In a gimbal's direct drive this part joins the motor's magnet ring to a 17 mm shaft and passes on 1.2 N m at peak; 600 are needed a year. Taking the rear face of the front bearing as zero, the magnet ring, with a bore of 26 mm, sits from 3 to 17 mm, the rear bearing begins at 17.5 mm, and a 3 mm pin already fixed in the shaft stands out at 10 mm, to 10.2 mm from the axis. The bearings' inner rings are 21.2 mm across and turn with the shaft while their outer rings stand still, the part slides on from the rear over the pin, and the windings leave it 35 mm of room.

The sleeve has two jobs: it centres the magnets on the shaft, and it keeps the bearings apart. Its full length of 17.5 mm fills the space between the inner rings. Both ends are turned down to 20 mm, so they touch only those rings.

The magnet ring slides on from the rear and stops against a rim 1.5 mm thick and 28 mm across, which sets its place along the axis. Bore and rotor seat are turned in one chucking, because any run-out between them would show in the air gap. Both fits have 0.03 mm for retaining compound.

The pin carries the torque if the bond fails: 1.2 N m at 8.5 mm is 141 N. The sleeve must pass over it, so I broach a 3.1 mm keyway along the whole length, to 10.5 mm from the axis. It slits the thin ends but leaves 2.5 mm under the magnets. At this load 6061 is enough.

The model, in FreeCAD:

```python
"""Rotor sleeve. z points forward, and z = 0 is the motor housing's front face: the front bearing's rear face is at z = -8.7."""

import FreeCAD as App
import Part
from FreeCAD import Vector

BEARING_BORE = 17
BEARING_W = 7
LIP_T = 1
SHAFT_D = BEARING_BORE + 0.01
STACK_Z = -11.7
STACK_L = 14
ROTOR_BORE = 26
WAVE_H = 0.7
FRONT_BEARING_Z = -LIP_T - WAVE_H - BEARING_W
REAR_BEARING_Z = STACK_Z - STACK_L - 0.5 - BEARING_W
SHOULDER_D = 20
DRIVE_PIN_Z = STACK_Z - STACK_L / 2
KEYWAY_W = 3.1
KEYWAY_TO = 10.5
LEAD_IN = 0.3


def turned(profile):
    """A solid of revolution about z from (radius, z) points."""
    points = [Vector(r, 0, z) for r, z in profile]
    face = Part.Face(Part.makePolygon(points + points[:1]))
    return face.revolve(Vector(0, 0, 0), Vector(0, 0, 1), 360)


def sleeve_profile():
    bore, nose, seat, low = (SHAFT_D + 0.03) / 2, SHOULDER_D / 2, (ROTOR_BORE - 0.03) / 2, STACK_Z - STACK_L
    front, rear = FRONT_BEARING_Z, REAR_BEARING_Z + BEARING_W
    return [(bore + LEAD_IN, front), (nose, front), (nose, STACK_Z + 1.5), (seat + 1, STACK_Z + 1.5), (seat + 1, STACK_Z), (seat, STACK_Z), (seat, low + LEAD_IN), (seat - LEAD_IN, low),
            (nose, low), (nose, rear), (bore, rear), (bore, front - LEAD_IN)]


def make_rotor_sleeve():
    sleeve = turned(sleeve_profile())
    keyway = Part.makeBox(KEYWAY_TO, KEYWAY_W, 2 * STACK_L, Vector(0, -KEYWAY_W / 2, DRIVE_PIN_Z - STACK_L))
    return sleeve.cut(keyway).removeSplitter()


result = make_rotor_sleeve()
Part.show(result)
```
